Small motor, big propeller: this gear sits on the motor and drives an acetal gear of 54 teeth, for a reduction of 4.5 to 1.

The mate has module 0.3, a pressure angle of 20 degrees and a profile shift of -0.3; the centres are 9.9 mm apart and the pair needs 0.09 mm of backlash. Its teeth lie between z = 7.7 and 10.1 above the floor. The motor's 1 mm shaft points down, with its tip at z = 7.2, and is knurled to 1.08 mm from z = 7.8 to 10.2. Free room runs from z = 5.3 to 11.4. The gear is fitted to the motor first, and goes in with it from above through a 4.6 mm hole in the motor carrier.

Torque is 0.9 mN·m lasting and 1.35 at peak, at up to 50,000 rpm unloaded. With the propeller blocked, the motor draws 6 A instead of 2.1 and gives about 3.9 mN·m, until the controller stops it after 0.2 s. The gears run dry, with some dust. We use 400,000 a year, and nobody on the line should have to measure the height when fitting it.

The ratio sets 12 teeth, and at 20 degrees fewer than 17 are undercut at the root. A shift of +0.3 just clears the limit of (17 - 12) / 17 = 0.29 and matches the mate's -0.3, so the centre distance stays at 9.9.

At peak the tooth force is only 1.35 / 1.8 = 0.75 N, and with the propeller blocked 3.9 / 1.8 = 2.2 N. Even at the tip of one tooth, 0.66 mm above a root 0.44 mm thick, that makes 6 x 2.2 x 0.66 / (2.4 x 0.44²) = 19 MPa, which a plastic tooth can carry: moist PA6 yields at about 40. I mould it in PA6, which runs dry against acetal better than acetal on itself. Teeth and bore are formed in the same half of the mould, so they run true.

The face is 4.2 mm wide, so it covers the mate's 2.4 mm with margin at both ends. Across the tips it measures 4.26 mm, and passes the carrier's hole. The bore is 0.99 mm, and the shaft's knurl bites into it. It is blind: the pinion is pressed on until the shaft meets a 0.7 mm floor, and that sets its height. A small cone at the mouth leads the shaft in.

The model, in build123d:

```python
"""Pinion. Its origin is at its lower end, 6.5 mm above the floor; the bore opens upward, to the motor."""

import math
from build123d import *

BOSS_DRAFT = 0.6
KNURL_PRESS = 0.01
MODULE = 0.3
PINION_TEETH = 12
PRESSURE_ANGLE = 20
SHIFT = 0.3
DEDENDUM = 1.4
BACKLASH = 0.09
MOTOR_SHAFT_D = 1
MOTOR_SHAFT = 5.3
MOTOR_Z = 12.5
PINION_Z, PINION_FACE, LEAD_IN = 6.5, 4.2, 0.2


def pin(x, y, z0, z1, d, draft=BOSS_DRAFT):
    """A round post that is d across at z0 and narrows toward z1 (widens with a negative draft)."""
    high = abs(z1 - z0)
    return Solid.make_cone(d / 2, d / 2 - high * math.tan(math.radians(draft)), high, Plane((x, y, z0), z_dir=(0, 0, z1 - z0))) if draft else \
        Solid.make_cylinder(d / 2, high, Plane((x, y, z0), z_dir=(0, 0, z1 - z0)))


def tooth_outline(teeth, shift):
    """An involute spur gear with one tooth on +x."""
    pitch_r, angle = MODULE * teeth / 2, math.radians(PRESSURE_ANGLE)
    base_r, root_r, tip_r = pitch_r * math.cos(angle), pitch_r + MODULE * (shift - DEDENDUM), pitch_r + MODULE * min(1 + shift, 1.1)
    involute = lambda r: math.tan(math.acos(base_r / r)) - math.acos(base_r / r)
    half = lambda r: (MODULE * (math.pi / 2 + 2 * shift * math.tan(angle)) - BACKLASH / 2) / (2 * pitch_r) + involute(pitch_r) - involute(max(r, base_r))
    at = lambda r, a: (r * math.cos(a), r * math.sin(a))
    start = max(root_r, base_r)
    with BuildSketch() as outline:
        with BuildLine():
            for k in range(teeth):
                a = k * math.tau / teeth
                for s in (-1, 1):
                    ThreePointArc([at(r, a + s * half(r)) for r in (start, (start + tip_r) / 2, tip_r)])
                    if start > root_r:
                        Line(at(root_r, a + s * half(start)), at(start, a + s * half(start)))
                Line(at(tip_r, a - half(tip_r)), at(tip_r, a + half(tip_r)))
                Line(at(root_r, a + half(start)), at(root_r, a + math.tau / teeth - half(start)))
        make_face()
    return outline.sketch


with BuildPart() as pinion:
    extrude(tooth_outline(PINION_TEETH, SHIFT), PINION_FACE)
    # it is pressed on until the motor's shaft meets the floor of the bore
    add([pin(0, 0, MOTOR_Z - MOTOR_SHAFT - PINION_Z, PINION_FACE, MOTOR_SHAFT_D - KNURL_PRESS, 0), pin(0, 0, PINION_FACE, PINION_FACE - 2 * LEAD_IN, MOTOR_SHAFT_D + 2 * LEAD_IN, 30)], mode=Mode.SUBTRACT)

result = pinion.part
```
